Design the rotating top of an outrunner motor for a drone: it joins the magnet ring, the shaft and the propeller. It turns at up to 4,000 rpm, with 41 N of lift and 1.2 N m. We need 600 a year.

Heights are in mm above the upper bearing's inner ring, on which the piece sits; that ring is 12.9 across.

- Shaft: 10 mm up to 3, then 9.5 mm with two flats 8 apart up to its end at 5. An M4 countersunk screw enters its end, and the shaft must not turn meanwhile.
- Magnet ring, glued on: 90 outside, 88 bore, top edge at 2.5. The magnets in its bore reach up to -0.5.
- Coils: up to 1 high, out to 40 radius. Their warm air must get out.
- Propeller hub: flat face at 8, with a central recess 12.1 across and 3 deep, and two M3 screws 24 apart that reach 5.5 below that face.

Rain falls on it.

Balance decides the process: shaft bore and ring seat are turned in one chucking from 6061-T6. The hub's face is cut while the piece is still solid, before it is hollowed.

The top is closed against rain and 1.5 mm thick. Round the middle it thickens to 5.5 mm over a 32 mm pad, which gives the propeller's M3 screws their thread. A 12 mm boss centres the hub and holds the countersunk screw's head.

Below, a 12.6 mm land bears only on the bearing's inner ring. The bore is 10.02 mm, and a keyway 8.1 mm across its flats holds the shaft while the screw is tightened.

The skirt enters the magnet ring by 2.5 mm on an 87.95 mm seat. Eight slots, 3 mm high and about 18 mm wide at their narrowest, are sawn into it above the ring, so the warm air is flung out sideways under the closed top.

The part in build123d (millimetres):

```python
"""Motor bell; the top of the upper bearing's inner ring, from which heights are given, is at z = 33."""

import math
from build123d import *

UP = (0, 0, 1)
UNDER = (Align.CENTER, Align.CENTER, Align.MAX)


def sin(angle):
    return math.sin(math.radians(angle))


def cos(angle):
    return math.cos(math.radians(angle))


def ring_of(radius, count, start=0):
    return [(radius * cos(start + 360 * k / count), radius * sin(start + 360 * k / count)) for k in range(count)]


def facing(point, way):
    """A place whose z axis points along way."""
    return Plane(point, z_dir=way).location


CLEAR = {2: 2.4, 2.5: 2.9, 3: 3.4, 4: 4.5}
SUNK_HEAD = 9  # ISO 10642 M4
LEAD_IN = 0.4
MOTOR_D, MOTOR_Z = 90, (17.5, 41)
RING_BORE = 88
RING_TOP = 35.5
BELL_T = 1.5
BELL_BORE = 86
BELL_VENTS, BELL_VENT_Z, BELL_VENT_D, BELL_VENT_R = 8, (36.3, 39.3), 40, 60  # sawn into the skirt; they fling out the air that rises between the coils
MOTOR_BEARING = (10, 19, 5)
MOTOR_BEARING_Z = (17, 28)
SHAFT_LAND = 12.6
SHAFT_Z = (15.5, 38)
SHAFT_KEY = (9.5, 8, 2)
BELL_PAD, BELL_BOSS = (32, 35.5), (12, 43.5)
MOTOR_TUBE_TOP = MOTOR_BEARING_Z[1] + MOTOR_BEARING[2]
HUB_SCREWS = [(-12, 0), (12, 0)]


def turned(profile, axis=Axis.Z):
    """Revolves a closed profile of (diameter, place along the axis)."""
    with BuildSketch(Plane.XZ) as half:
        Polygon(*[(a, d / 2) if axis == Axis.X else (d / 2, a) for d, a in profile], align=None)
    revolve(half.sketch, axis)


def drilled(places, d, depth):
    """Holes that go in along -z of each place."""
    with Locations(*places):
        Cylinder(d / 2, depth, align=UNDER, mode=Mode.SUBTRACT)


def level(points, z, way=UP):
    return [facing((x, y, z), way) for x, y in points]


BELL_FLOOR, SHAFT_KEY_Z, KEY_PLAY = MOTOR_Z[1] - BELL_T, SHAFT_Z[1] - SHAFT_KEY[2], 0.1
BELL_RIM = [(RING_BORE - 0.05 - 2 * LEAD_IN, MOTOR_TUBE_TOP), (RING_BORE - 0.05, MOTOR_TUBE_TOP + LEAD_IN), (RING_BORE - 0.05, RING_TOP), (MOTOR_D, RING_TOP)]
BELL_UNDER = [(SHAFT_LAND, MOTOR_TUBE_TOP), (SHAFT_LAND, BELL_PAD[1]), BELL_PAD, (BELL_PAD[0], BELL_FLOOR), (BELL_BORE, BELL_FLOOR), (BELL_BORE, MOTOR_TUBE_TOP)]
BELL_TOP = [(BELL_BOSS[0] - 2 * LEAD_IN, BELL_BOSS[1]), (BELL_BOSS[0], BELL_BOSS[1] - LEAD_IN), (BELL_BOSS[0], MOTOR_Z[1]), (MOTOR_D, MOTOR_Z[1])]
BELL_INSIDE = [(MOTOR_BEARING[0] + 0.02, MOTOR_TUBE_TOP), (MOTOR_BEARING[0] + 0.02, SHAFT_KEY_Z + 0.3), (CLEAR[4], SHAFT_KEY_Z + 0.3)]


def bell_keyway():
    with BuildSketch() as keyway:
        Circle(SHAFT_KEY[0] / 2 + 0.15)
        Rectangle(SHAFT_LAND, SHAFT_KEY[1] + KEY_PLAY, mode=Mode.INTERSECT)
        fillet([v for v in keyway.vertices() if abs(v.Y) > 1], 1.25)
    return keyway.sketch


with BuildPart() as bell:
    turned([*BELL_UNDER, *BELL_RIM, *BELL_TOP[::-1], (SUNK_HEAD, BELL_BOSS[1]), (CLEAR[4], BELL_BOSS[1] - (SUNK_HEAD - CLEAR[4]) / 2), *BELL_INSIDE[::-1]])
    extrude(Pos(0, 0, SHAFT_KEY_Z) * bell_keyway(), SHAFT_KEY[2] + 0.5, dir=UP, mode=Mode.SUBTRACT)
    drilled(level(ring_of(BELL_VENT_R, BELL_VENTS), BELL_VENT_Z[1]), BELL_VENT_D, BELL_VENT_Z[1] - BELL_VENT_Z[0])
    drilled(level(HUB_SCREWS, MOTOR_Z[1]), 3, MOTOR_Z[1] - BELL_PAD[1])

result = bell.part
```
